Steam channels milled in the back of a model engine's cylinder block are closed by a flat cover, 36.5 by 28 mm, and this seal lies between them. From the centre of the exhaust port, with x along the block: the exhaust slot is 4 mm high and 6 mm long; two ports 2 mm high lie at 5 mm above and below, from x = -3 to 8.5; live steam runs in 2 mm channels at 10.5 mm above and below, joined by an upright one at x = 15. The cover spans x = -9.5 to 27, has 4 mm holes at (0, 0) and (15, 7), and is held by M2.5 screws at (-6.5, ±11), (24, ±11) and (6.5, 0). Thirty a year must hold oily steam at up to 4 bar and 152 °C, and a test pressure of 8 bar, with the cover 0.4 mm off the block.

Leaks between the channels matter as much as leaks to the outside, since live steam would slip straight to exhaust. So I leave the sheet whole: it roofs every channel and, screw holes apart, is pierced only where steam must pass the cover, by two 4 mm holes.

The narrowest land is then the 2 mm of bronze between a port and the exhaust slot, and the sheet covers all of it. The middle screw is close by and keeps it pressed there. At the top and bottom edges 2.5 mm of land remains outside the live steam.

The screw holes are 2.8 mm, so the sheet drops over its screws without being dragged. The corners have the cover's 2 mm radius.

Steam-grade FKM stands both oil and steam. A 0.5 mm sheet closes to the 0.4 mm gap, a squeeze of a fifth. It is water-jet cut.

CAD program (OpenSCAD, mm):

```openscad
// Port gasket. X runs along the block and Y up; the exhaust port's centre is at (-20.5, 0).

$fn = 96;

JOINT = 0.4;
UNSQUEEZED = 1.25;
STEAM_WAY = 4;
HP_VALVE = [-20.5, 19];
PORT_COVER_X = [-30, 6.5];
PORT_COVER_H = 28;
PORT_BOLTS = concat([for (x = [-27, 3.5], z = [-11, 11]) [x, z]], [[-14, 0]]);
STOP_AT = [-5.5, 40, 7];
PORT_PIPES = [[HP_VALVE[0], 0], [STOP_AT[0], STOP_AT[2]]];

module gasket() {
    offset(r = 2)
        offset(delta = -2)
            translate([(PORT_COVER_X[0] + PORT_COVER_X[1]) / 2, 0])
                square([PORT_COVER_X[1] - PORT_COVER_X[0], PORT_COVER_H], center = true);
}

module bolt_holes() {
    for (p = PORT_BOLTS)
        translate(p) circle(r = 1.4);
}

module steam_ways() {
    for (p = PORT_PIPES)
        translate(p) circle(d = STEAM_WAY);
}

linear_extrude(height = JOINT * UNSQUEEZED)
    difference() {
        gasket();
        bolt_holes();
        steam_ways();
    }
```
